A cabinet's panels are screwed only at their corners. This part backs a panel's long edge in between, so that a hand can't push it in.
- Rail it sits on: 30 wide, with a slot along its middle; mouth 6.2, lips 3 thick.
- Panel: its back lies 3 mm behind the frame's outer face, and its edge 0.4 from the rail.
- Corner brackets at both ends of the rail leave 284 mm free on the side rails and 354 on the front and rear ones. One part should suit both.
- On one rail it also carries two adhesive cable-tie bases, 19 × 19.
- Load: a push on the panel, taken as 100 N at one edge.
- It goes on by hand, without screws. Eight per machine, 960 a year.

The panel's back lies 3 mm behind the frame's face and the slot 15 mm, so the stop must reach 12 mm forward of its clip. I make it reach as far to the rear. A push on the front edge then presses the rear half onto the rail instead of tipping the stop out. That gives a cap 24 mm wide, which also seats the 19 mm tie bases.

The cap is 3 mm thick. Less the panel's 0.4 gap, 2.6 mm stands behind the sheet.

A cap that stout doesn't give as the clip snaps in, so the legs must do all the bending. They are 0.6 thick with 0.3 barbs: 1.5 × 0.6 × 0.3 / 3² = 3% strain. Legs of 0.8 with 0.4 barbs would see 5%. One leg takes the 100 N at 100 / (280 × 0.6) = 0.6 MPa in shear.

It is a black PVC profile sawn to 280 mm, which leaves 2 mm at each bracket on the shorter rails.

The model, in OpenSCAD:

```openscad
// Panel stop.

$fn = 96;

SLOT_MOUTH = 6.2;
SLOT_LIP = 3;
STRIP_DEEP = 4.6;
STRIP_BARB = 0.4;
CORNER_W = 24;
PANEL_STOP_L = 280;  // backs a panel's long edge between two corner brackets
PANEL_STOP_T = 3;
PANEL_STOP_LEG = 0.6;  // its cap is too stiff to give, so the legs alone bend as it snaps in
PANEL_STOP_BARB = 0.3;

// A cap over the slot, on two barbed legs that catch under its lips.
module strip_outline(width, thickness, leg_t, barb) {
    leg = SLOT_MOUTH / 2;
    half = [
        [leg - leg_t, 0],
        [leg - leg_t, -STRIP_DEEP],
        [leg - STRIP_BARB / 2, -STRIP_DEEP],
        [leg + barb, -SLOT_LIP],
        [leg, -SLOT_LIP],
        [leg, 0],
        [width / 2, 0],
        [width / 2, thickness]
    ];
    polygon(concat(half, [for (i = [len(half) - 1 : -1 : 0]) [-half[i][0], half[i][1]]]));
}

linear_extrude(height = PANEL_STOP_L, center = true)
    strip_outline(CORNER_W, PANEL_STOP_T, PANEL_STOP_LEG, PANEL_STOP_BARB);
```
